- Covers the back of the hand on a powered therapy glove, from the wrist wrap to the knuckles. 30,000 a year.
- Datum: the flat cloth, x toward the little finger, y toward the fingertips, in mm.
- Rear edge: sewn to the wrap along (-40.5, 2), (-22, 5), (10, 5), (30, -2), (53, -6).
- Front edge: meets four finger cloths, centred at:
  - index (-14.6, 23.0), 20 wide, turned 3.5° toward the thumb
  - middle (5.8, 22.4), 20 wide, turned 4° toward the little finger
  - ring (25.6, 15.2), 20 wide, turned 10° the same way
  - little (45.1, 7.1), 21 wide, turned 17° the same way
- The hand falls away by 34° on the thumb's side and by 90° beyond the little finger. The panel follows it.
- A woven tape sewn along each finger takes the actuators' pull of 13 N.
- Worn on warm skin, and flexed daily.

The panel has to follow the hand and join its neighbours, while the tapes take the pull. Soft cloth is therefore enough: 2 mm neoprene with a knit face, cut flat on a steel-rule die.

The rear edge repeats the wrap's seam line point for point, so the two butt together without an overlap. The wrap is 3 mm thick and the outer faces are flush, which leaves a step of 1 mm on the skin's side. In front, the outline steps from finger to finger, and each step is as wide as the cloth that it meets and square to that finger.

Both sides run on past the top of the hand. The cloth is thin enough to roll down on a radius of 8.5 mm, so it needs no darts or separate side pieces. Beside the index a narrow point runs about 13 mm further forward, and its inner corner toward the thumb has a 12 mm radius.

The model, in CadQuery:

```python
"""Back panel."""

import math
import cadquery as cq

SKIN = 2
WRAP = 3
FINGER_WIDE = 21
KNUCKLE_WIDE = 20
ROOT = 21
FINGERS = {"Index": (-13.3, 2, 3.5), "Middle": (4.3, 1.5, -4), "Ring": (22, -5.5, -10), "Little": (39, -13, -17)}  # root x, y and heading
ORIGIN, X, Y, Z = (0, 0, 0), (1, 0, 0), (0, 1, 0), (0, 0, 1)
THUMB_SEAT = cq.Location((-48, -17, -9.5), Z, -3) * cq.Location(ORIGIN, Y, -34) * cq.Location(ORIGIN, Z, 23)
OUTER_SIDE = cq.Location((60, 0, 0), Z, -19) * cq.Location(ORIGIN, Y, 90)
TOP_ROLL = 8
SEAM = [(-40.5, 2), (-22, 5), (10, 5), (30, -2), (53, -6)]
THUMB_WEB, PANEL_SIDE = [(-26.8, 36), (-31, 29.5, 12), (-42, 27, 2)], [(62.5, -8.7), (63.5, -2.5, 3)]
BIG = 600

RADIUS = TOP_ROLL + (WRAP - SKIN) / 2  # of the middle of the cloth in a fold
OUTSIDE = RADIUS + SKIN / 2


def rolled(angle):
    return cq.Location((0, 0, -OUTSIDE), X, -angle) * cq.Location((0, 0, OUTSIDE))


def fold_onto(side):
    """Where a fold begins, and its angle, for the outer face to end in the XY plane of side."""
    plane = cq.Plane(side)
    normal, angle = plane.zDir, math.acos(plane.zDir.z)
    reach = normal.dot(plane.origin) / math.sin(angle) - OUTSIDE * math.tan(angle / 2)
    heading = math.degrees(math.atan2(-normal.x, normal.y))
    return cq.Location(ORIGIN, Z, heading) * cq.Location((0, reach, 0)), math.degrees(angle)


def within(face, low, high):
    """The part of a face between two values of y."""
    window = cq.Workplane("XY").box(BIG, high - low, BIG).translate((0, (low + high) / 2, 0))
    return face.intersect(window.val()).Faces()[0]


def flat(face):
    return cq.Solid.extrudeLinear(face, cq.Vector(0, 0, -SKIN))


def curved(face):
    """A part of the blank that lies in a fold, centred on y = 0."""

    def seen(p):
        return cq.Vector(p.x, OUTSIDE * math.sin(p.y / RADIUS), -OUTSIDE)

    edges = []
    for e in face.Edges():
        if e.geomType() == "LINE" and min(abs(e.tangentAt(0).x), abs(e.tangentAt(0).y)) < 1e-7:
            edges.append(cq.Edge.makeLine(seen(e.positionAt(0)), seen(e.positionAt(1))))
        else:
            edges.append(cq.Edge.makeSpline([seen(e.positionAt(k / 8)) for k in range(9)]))
    rim = cq.Face.makeFromWires(cq.Wire.assembleEdges(edges))
    roll = (
        cq.Workplane("YZ", origin=(-BIG / 2, 0, -OUTSIDE))
        .circle(OUTSIDE)
        .extrude(BIG)
        .faces("%CYLINDER")
        .val()
    )
    skin = roll.intersect(cq.Solid.extrudeLinear(rim, cq.Vector(0, 0, 2 * OUTSIDE))).Faces()[0]
    return skin.thicken(-SKIN if skin.normalAt().z > 0 else SKIN)


def outline(corners):
    """A face from corners (x, y) or (x, y, radius)."""
    points = [cq.Vector(c[0], c[1], 0) for c in corners]
    face = cq.Face.makeFromWires(cq.Wire.makePolygon(points, close=True))
    for x, y, radius in (c for c in corners if len(c) > 2):
        corner = min(face.Vertices(), key=lambda v: (v.Center() - cq.Vector(x, y, 0)).Length)
        face = face.fillet2D(radius, [corner])
    return face


def stub(finger, side):
    """A corner of the panel beside the first clip of a finger."""
    x, y, heading = FINGERS[finger]
    wide = FINGER_WIDE if finger == "Little" else KNUCKLE_WIDE
    return (cq.Location((x, y, 0), Z, heading) * cq.Location((side * wide / 2, ROOT, 0))).toTuple()[0][:2]


def back_panel():
    """It covers the back of the hand as far as the first clips, and turns down with the wrap on both sides."""
    stubs = [stub(finger, side) for finger in reversed(list(FINGERS)) for side in (1, -1)]
    blank = outline([*SEAM, *PANEL_SIDE, *stubs, *THUMB_WEB])
    parts = []
    for side in (THUMB_SEAT, OUTER_SIDE):
        start, angle = fold_onto(side)
        length = math.radians(angle) * RADIUS
        face = blank.moved(start.inverse)
        bend = within(face, 0, length).moved(cq.Location((0, -length / 2, 0)))
        parts.append(curved(bend).moved(start * rolled(angle / 2)))
        beyond = within(face, length, length + BIG)
        parts.append(flat(beyond).moved(start * rolled(angle) * cq.Location((0, -length, 0))))
        blank = within(face, -BIG, 0).moved(start)
    return cq.Workplane(obj=flat(blank).fuse(*parts, tol=1e-3).Solids()[0])


result = back_panel()
```
